This is the front wall of the base on which a folding fork turns, 40 a year. From the main bearing's axis, x to the right and z up, it holds a 110 mm bearing boss at 0 / 0 and two 60 mm link pins at 0 / ±348.7, takes two M12 bolts at 488 / 80 and 488 / 135, lets two moving 14 mm hoses through near 305 / -10, and is welded to ribs behind it at x = -400, -135, 154 and 400, within 220 mm above and below the axis. Link ends of 84 mm diameter sweep through its plane at 553 mm radius, from 38 to 192 degrees about the upper pin and from 218 to 372 degrees about the lower; the laden fork presses it down with about 60 kN, shared by boss and pins. A pinion, 192 mm over its teeth, turns about the lower pin 76 mm behind the plate, and its teeth are inspected from the front.

The load lies in the plate's own plane, so 8 mm of S355 is enough: even if the boss took all 60 kN, it would be 60,000 / (110 x 8) = 68 MPa.

The sweeping link ends decide the outline. It is a broad middle with a tongue up to the upper pin and one down to the lower, and it stays inside both arcs. An ear on the right, out to 520 mm, carries the two bolts where no link end passes.

Laser cutting gives outline and holes in one setting. The pin holes are 60.3 mm, close enough for a welding jig's pins to hold this plate in line with the one behind. The boss has 0.5 mm of room and is bored after welding. A 150 x 52 mm slot lets the hoses swing; a rubber trim on its edge keeps them from chafing and leaves them 144 x 46 mm. Two 88 mm holes and a curved slot are for inspection. The slot ends 81.5 mm from the lower pin's axis and the pinion's teeth begin at 82.5 mm, so they are seen through it at a slant, about 9 degrees outward.

The part in build123d (millimetres):

```python
"""Front plate. x and y are the brief's x and z; z = 0 is the face that the ribs are welded to, and z points away from them."""

from collections import namedtuple
from math import pi
from build123d import *

MODULE = 6
LINK_PITCH = 18.5 * pi * MODULE
SIDE = (1, -1)
WELD_GAP = 0.5
PLATE_PLAY = 0.3
PIVOT_D = 60
FRONT_BOSS = (110, 64)
FRONT_T = 8
SIGHT_HOLE, SIGHT_D = (275, 103), 88
HOSE_SLOT, HOSE_SLOT_SIZE = (305, -10), (150, 52)
BRACKET_BOLTS = [(488, 80), (488, 135)]
Thread = namedtuple("Thread", "pitch clear flats head nut lock_nut")
M = {8: Thread(1.25, 9, 13, 5.3, 6.8, 9.2), 10: Thread(1.5, 11, 16, 6.4, 8.4, 11.4), 12: Thread(1.75, 13.5, 18, 7.5, 10.8, 14.4),
     16: Thread(2, 17.5, 24, 10, 14.8, 19.6), 20: Thread(2.5, 22, 30, 12.5, 18, 24)}


def outline(*corners):
    with BuildSketch(mode=Mode.PRIVATE) as sketch:
        Polygon(*(c[:2] for c in corners), align=None)
        for x, y, *radius in corners:
            if radius:
                fillet(sketch.vertices().sort_by_distance((x, y, 0))[0], radius[0])
    return sketch.sketch


def holes(d, *places, depth=None):
    """Holes along z of each place (x, y) or location: right through, or as deep as given from there on down."""
    with Locations(*places):
        if depth:
            Cylinder(d / 2, depth, align=(Align.CENTER, Align.CENTER, Align.MAX), mode=Mode.SUBTRACT)
        else:
            Hole(d / 2)


def base_holes():
    holes(SIGHT_D, *((s * SIGHT_HOLE[0], SIGHT_HOLE[1]) for s in SIDE))
    holes(PIVOT_D + PLATE_PLAY, *((0, s * LINK_PITCH) for s in SIDE))  # the welding jig's pins hold these in line, and at their pitch


with BuildPart() as p:
    with BuildSketch():
        add(outline((-430, -305, 15), (-90, -305, 40), (-50, -440, 55), (430, -190, 30), (430, 20, 20), (520, 20, 15), (520, 190, 15),
                    (90, 190, 40), (50, 440, 55), (-430, 190, 30)))
        with Locations((0, -LINK_PITCH)):  # sight slot onto the lower pinion's teeth
            SlotArc(Edge.make_circle(77, start_angle=45, end_angle=115), 9, mode=Mode.SUBTRACT)
        with Locations(HOSE_SLOT):
            SlotOverall(*HOSE_SLOT_SIZE, mode=Mode.SUBTRACT)
    extrude(amount=FRONT_T)
    base_holes()
    holes(FRONT_BOSS[0] + WELD_GAP, (0, 0))
    holes(M[12].clear, *BRACKET_BOLTS)

result = p.part
```
